We need a gear that takes drive from a pinion on a clinostat's stand and hands it to a bevel ring in the turning frame, at up to 233 rpm and 1.2 N·m, with peaks of 2.4 N·m. Let z = 0 be the bevel ring's back face. The ring has a Ø25 bore reaching to z = -8.5, and three M3 threads, 5.8 deep, on a Ø32 circle.

The pinion has 18 teeth of module 1 between z = 4 and 11, with its axis 34 mm away. Two 12 × 21 × 5 bearings, at z = -6.5 to -1.5 and 6 to 11, carry the gear on a shaft that turns with the frame; their inner rings slide on it. A fixed wall stands at z = 12. The gear is greased, in damp air at 37 °C, and 60 are made yearly.

A centre distance of 34 mm with an 18-tooth pinion of module 1 leaves 50 teeth. I turn the blank from stainless 303 and hob the teeth on the bearing seat, so that they run true to it. At the peak the tooth force is 2.4 / 0.025 = 96 N over a 7 mm face, about 33 MPa at the root.

Below the teeth, a Ø40 hub 4 mm long backs the bevel ring, and a Ø25 nose 8 mm long centres it. Three M3 screws pass through from the wall's side. Only 1 mm is free there, so they are countersunk.

One bore, 17.5 mm deep, takes both bearings from that side, against a lip 1.5 mm thick with an 18 mm hole. The bore is 0.01 mm under 21: the outer rings are pressed in because the inner ones slide. The nose keeps a 2 mm wall.

The part in CadQuery (millimetres):

```python
"""Free gear. The bevel ring sits on its nose, at -z.

Here z = 0 is the teeth's face toward the ring, so the ring's back face, the brief's datum, lies at z = -4.
"""

import math
import cadquery as cq

BREAK = 0.4  # lead-in of seats and journals
FREE_M = 1
FREE_Z = 50
GEAR_FACE, BACKLASH = 7, 0.06
RING_BORE, RING_PCD, RING_ANGLES = 25, 32, (0, 120, 240)
FREE_NOSE, FREE_LIP, FREE_HUB_D, FREE_HUB_L = 8, 1.5, 40, 4
B6801 = (12, 21, 5)
TIGHT = 0.01
EASY = 0.02
CLEAR = {2.5: 2.9, 3: 3.4, 4: 4.5, 5: 5.5}
SUNK_HEAD = 2.24  # ISO 10642, times the thread's diameter


def polar(r, angle):
    return r * math.cos(math.radians(angle)), r * math.sin(math.radians(angle))


def circle_of(d, angles):
    return [polar(d / 2, a) for a in angles]


def half_tooth(m, z, r, backlash):
    """Half the angle that a 20 degree involute tooth takes at radius r."""
    involute = lambda a: math.tan(a) - a
    base = m * z / 2 * math.cos(math.radians(20))
    return (math.pi * m / 2 - backlash) / (m * z) + involute(math.radians(20)) - involute(math.acos(min(base / r, 1)))


def spur_outline(m, z):
    """A tooth points along x."""
    tip, root = m * (z / 2 + 1), m * (z / 2 - 1.25)
    middle = (root + tip) / 2

    def at(r, side, k):
        return polar(r, 360 * k / z + side * math.degrees(half_tooth(m, z, r, BACKLASH)))

    outline = cq.Workplane("XY").moveTo(*at(root, -1, 0))
    for k in range(z):
        outline = (
            outline.threePointArc(at(middle, -1, k), at(tip, -1, k))
            .threePointArc(at(tip, 0, k), at(tip, 1, k))
            .threePointArc(at(middle, 1, k), at(root, 1, k))
            .threePointArc(polar(root, 360 * (k + 0.5) / z), at(root, -1, k + 1))
        )
    return outline.close()


FREE_L = FREE_NOSE + FREE_HUB_L + GEAR_FACE

hub = cq.Workplane("XY").circle(FREE_HUB_D / 2).extrude(-FREE_HUB_L).faces("<Z").edges().chamfer(BREAK)
nose = (
    cq.Workplane("XY", origin=(0, 0, -FREE_HUB_L))
    .circle((RING_BORE - EASY) / 2)
    .extrude(-FREE_NOSE)
    .faces("<Z")
    .edges()
    .chamfer(BREAK)
)
gear = spur_outline(FREE_M, FREE_Z).extrude(GEAR_FACE).union(hub).union(nose)

# A bearing seat with its lead-in, and the hole through its shoulder.
seat_d = B6801[1] - TIGHT
gear = (
    gear.faces(">Z")
    .workplane(origin=(0, 0, GEAR_FACE))
    .cboreHole(18, seat_d, FREE_L - FREE_LIP)
    .edges(
        cq.selectors.BoxSelector(
            (-seat_d / 2 - 0.5, -seat_d / 2 - 0.5, GEAR_FACE - 0.1),
            (seat_d / 2 + 0.5, seat_d / 2 + 0.5, GEAR_FACE + 0.1),
            boundingbox=True,
        )
    )
    .chamfer(BREAK)
)

gear = (
    gear.faces(">Z")
    .workplane(origin=(0, 0, GEAR_FACE))
    .pushPoints(circle_of(RING_PCD, RING_ANGLES))
    .cskHole(CLEAR[3], SUNK_HEAD * 3, 90)
)

result = gear
```
